- Holds the upper eye of a damper at a top corner of a rover's box.
- Datum: the upper of two M4 threads behind the box's upright face. The second is 75 mm below. Looking at the face, x runs right, z up.
- Eye centre: x 23.7, z 23, and 10 mm behind the face's plane, beside the box. Eye 16 mm outside, 10 mm wide, its axis along x. The damper hangs down from it, leaning 14 to 32° out from the face as it swings fore and aft.
- Its pin is a shoulder screw put in from the far side: 8 mm shoulder 16 long, M6 thread 11 long.
- The box's side is at x 6.7. Its lid, top at z 19, lifts straight up and must pass.
- Room: x up to 45, z up to 50.
- Force along the damper: 250 N either way, 500 N in shocks.
- Outdoors, in reach of hands. 50 a year.

The eye hangs beside the box, but the threads are in its face, so the bracket has to turn the corner. A 6 mm leg runs down the face to both screws. From its top an arm reaches out and back to a fork beside the lid. The fork stays 0.5 mm outside the box, and the lid lifts past it.

The fork opens downward, with a 10.4 mm slot for the eye. Its inner cheek is 11.3 mm thick and holds the whole M6 thread, so no screw tip reaches into the lid's way. The outer cheek, 5.4 mm, carries the shoulder's other end in an 8 mm hole. The pin is therefore held on both sides of the eye.

A 500 N shock acts 23.7 mm beside the screws. That is 12 N m, or 158 N sideways on each screw over their 75 mm. The 13 mm wide leg bends with about 33 MPa.

The damper leans up to 32°, so up to 265 N of the shock also pulls the eye out from the face. That pries the leg about its far edge, 30.2 mm from the eye and 6.5 mm from the screws. The upper screw then takes 1.2 kN, where an M4 of A2-70 yields near 3.9 kN. Beside it the leg bends with about 62 MPa, counting only 17 mm of its height; 6061-T6 yields at about 276 MPa.

It is milled from both sides out of 25.4 mm 6061-T6, then tumbled and powder coated.

The model, in CadQuery:

```python
"""Left strut bracket. The origin is where the upper screw meets the box's face; x runs right, y up (the brief's z) and z out of the face."""

import cadquery as cq

BOX_W = 420
BOX_L = 296
SKIN = 1.9
FRAME_T = 9.53
FRAME_X = BOX_W / 2 - SKIN - FRAME_T
SEAM_X = FRAME_X + FRAME_T / 2  # line of the screws in the side frames' edges
FACE_SCREW_Z = (203, 128, 70)
LEG_W, LEG_T, LEG_END = 13, 6, 8  # the leg's width and thickness, and its length past the lower screw
CLEAR = {3: 3.4, 4: 4.5, 5: 5.5, 6: 6.6, 8: 9}
SINK = 2.24  # ISO 10642 head, in diameters
STRUT_X = 227
STRUT_TOP_Y = 138
STRUT_TOP_Z = 226
STRUT_EYE_W = 10
STRUT_PIN = 8
SLOT_W = STRUT_EYE_W + 0.4
BRACKET_X, BRACKET_Z, BRACKET_T = (BOX_W / 2 + 0.5, STRUT_X + 10.6), (212, 243), 25.4

LEG_SCREWS = (0, FACE_SCREW_Z[1] - FACE_SCREW_Z[0])
BRACKET_PIN = (STRUT_X - SEAM_X, STRUT_TOP_Z - FACE_SCREW_Z[0], STRUT_TOP_Y - BOX_L / 2)
BRACKET_STEP = BRACKET_X[0] - SEAM_X


def bracket_blank():
    """The outline seen looking at the box's face, about the upper screw, at full thickness."""
    outer, (low, top) = BRACKET_X[1] - SEAM_X, (z - FACE_SCREW_Z[0] for z in BRACKET_Z)
    near, far, roof, foot = BRACKET_PIN[0] - SLOT_W / 2, BRACKET_PIN[0] + SLOT_W / 2, top - 4, LEG_SCREWS[1] - LEG_END
    corners = [
        (-LEG_W / 2, foot, 6), (LEG_W / 2, foot, 6), (LEG_W / 2, -40, 20), (near, -8, 10), (near, roof, 5), (far, roof, 5), (far, low, 2), (outer, low, 2),
        (outer, top, 3), (BRACKET_STEP, top, 2), (BRACKET_STEP, low + 4, 6), (-LEG_W / 2, low + 4, 6),
    ]
    blank = (
        cq.Workplane("XY", origin=(0, 0, LEG_T))
        .polyline([(x, y) for x, y, _ in corners])
        .close()
        .extrude(-BRACKET_T)
    )
    for x, y, radius in corners:
        corner = cq.selectors.NearestToPointSelector((x, y, LEG_T - BRACKET_T / 2))
        blank = blank.edges(corner).fillet(radius)
    return blank


beside_step = cq.Workplane("XY").center(BRACKET_STEP - 50, 0).rect(100, 200).extrude(-BRACKET_T)
below_step = cq.Workplane("XY").center(0, BRACKET_Z[0] - FACE_SCREW_Z[0] - 100).rect(100, 200).extrude(-BRACKET_T)
pin_hole = cq.Workplane("YZ", origin=BRACKET_PIN).circle(STRUT_PIN / 2).extrude(20)
screw_hole = cq.Workplane("YZ", origin=BRACKET_PIN).circle(6 / 2).extrude(-20)

result = (
    bracket_blank()
    .cut(beside_step)
    .cut(below_step)
    .copyWorkplane(cq.Workplane("XY", origin=(0, 0, LEG_T)))
    .pushPoints([(0, y) for y in LEG_SCREWS])
    .cskHole(CLEAR[4], SINK * 4, 90)
    .cut(pin_hole)
    .cut(screw_hole)
)
```
